- One of four posts that hold the upper deck of a model excavator 21 mm above its lower frame.
- Datum: the vertical screw axis, at the lower frame's top face. The chassis centre lies toward −x.
- An M3 × 12 screw comes up from below on this axis, with its head 6 mm under the datum. Another comes down through the 3 mm deck.
- Each screw takes a nut 5.5 mm across flats and 2.4 mm thick, which should need no spanner.
- Both frames have a mortise at x = −6.5, 3.8 mm in y, 2.6 mm in x and 1 mm deep. Its ends slope at 45°, which leaves 1.8 mm in y at the floor. The bar below is 7 mm wide.
- Load: 25 N down on the screw axis, or 7.5 N sideways with 10 N of lift.
- 100 a year, for indoor use.

Two nuts must go in from the side and then hold themselves, so the post is an open channel. I print it in PLA on its side. The layers then run round the corners, where a post printed upright would split between layers.

The web is 3 mm thick and 7 mm wide, to match the bar. With 25 N on the screw axis, 6.5 mm away, it sees 25 × 6.5 / 10.5 = 15 MPa in bending plus 1 MPa in compression. The inner corners have a 0.8 mm radius.

Each 3.8 mm flange has a nut pocket 5.7 mm across flats and 1.4 mm deep, which leaves 2.4 mm under the nut. The pocket's corners would leave almost no wall in a 7 mm flange, so it is open at both sides. The flats still stop the nut turning. A wedge on each end of the web drops into the mortises and keeps the post square on its single screws.

The model, in build123d:

```python
"""Bracket. Channel that lifts the upper frame; the screws' axis is z, the foot stands on z = 0 and the web lies toward -x."""

from build123d import *

LAYER = 0.2
EDGE = 0.3  # chamfer on hole mouths, and the lead-in of the nut pockets
M3_HOLE = 3.4  # ISO 273 medium
CROSS_BAR = 7
BRACKET_H = 21
BRACKET_WEB = 3
BRACKET_FLANGE = 3.8  # with the rim of the nut's pocket
BRACKET_IN = 8  # screw to the back of the web
BRACKET_OUT = 4.2  # screw to the tip of the flange, with a wall outside the nut's pocket
BRACKET_ROOT_R = 0.8
NUT_POCKET_FLATS, NUT_POCKET_H = 5.7, 1.4  # for an ISO 4032 M3 nut, in each flange
NUT_WINDOW = 4.2  # the pocket is open so wide at both sides of the flange
KEY_L = 3.2  # wedge keys on both ends of the web
KEY_W = 2
KEY_H = 0.8
KEY_X = BRACKET_IN - BRACKET_WEB / 2
NUT_SEAT = BRACKET_FLANGE - NUT_POCKET_H


def rims(part, radius):
    """The circular edges of that radius."""
    return [e for e in part.edges().filter_by(GeomType.CIRCLE) if abs(e.radius - radius) < 1e-4]


def wedge_key(play=0.0):
    """The wedge that locates the bracket, standing on z = 0; with play, its mortise in the frames."""
    with BuildPart() as key:
        with BuildSketch(Plane.YZ):
            Trapezoid(KEY_L + 2 * play, KEY_H + min(play, LAYER), 45, align=(Align.CENTER, Align.MIN))
        extrude(amount=KEY_W / 2 + play, both=True)
    return key.part


key = wedge_key()
with BuildPart() as bracket:
    with BuildSketch(Plane.XZ) as section:
        with Locations((-BRACKET_IN, 0)):
            Rectangle(BRACKET_IN + BRACKET_OUT, BRACKET_H, align=Align.MIN)
        with Locations((BRACKET_WEB - BRACKET_IN, BRACKET_FLANGE)):
            Rectangle(BRACKET_IN + BRACKET_OUT, BRACKET_H - 2 * BRACKET_FLANGE, align=Align.MIN, mode=Mode.SUBTRACT)
        fillet(section.vertices().group_by(Axis.X)[1], BRACKET_ROOT_R)
    extrude(amount=CROSS_BAR / 2, both=True)
    Hole(M3_HOLE / 2, depth=BRACKET_H)
    mouths = ShapeList(rims(bracket, M3_HOLE / 2)).group_by(Axis.Z)
    chamfer(mouths[0] + mouths[-1], EDGE)

    # Pockets that centre the nuts and keep them from turning, each with a lead-in
    for seat in (Plane.XY.offset(NUT_SEAT), Plane((0, 0, BRACKET_H - NUT_SEAT), x_dir=(1, 0, 0), z_dir=(0, 0, -1))):
        with BuildSketch(seat):
            RegularPolygon(NUT_POCKET_FLATS / 2, 6, major_radius=False, rotation=30)
            Rectangle(NUT_WINDOW, CROSS_BAR)
        extrude(amount=NUT_POCKET_H, mode=Mode.SUBTRACT)
        with BuildSketch(seat.offset(NUT_POCKET_H - EDGE)):
            RegularPolygon(NUT_POCKET_FLATS / 2, 6, major_radius=False, rotation=30)
        extrude(amount=EDGE, taper=-45, mode=Mode.SUBTRACT)
    with Locations((-KEY_X, 0, BRACKET_H), Location((-KEY_X, 0, 0), (180, 0, 0))):
        add(key)

result = bracket.part
```
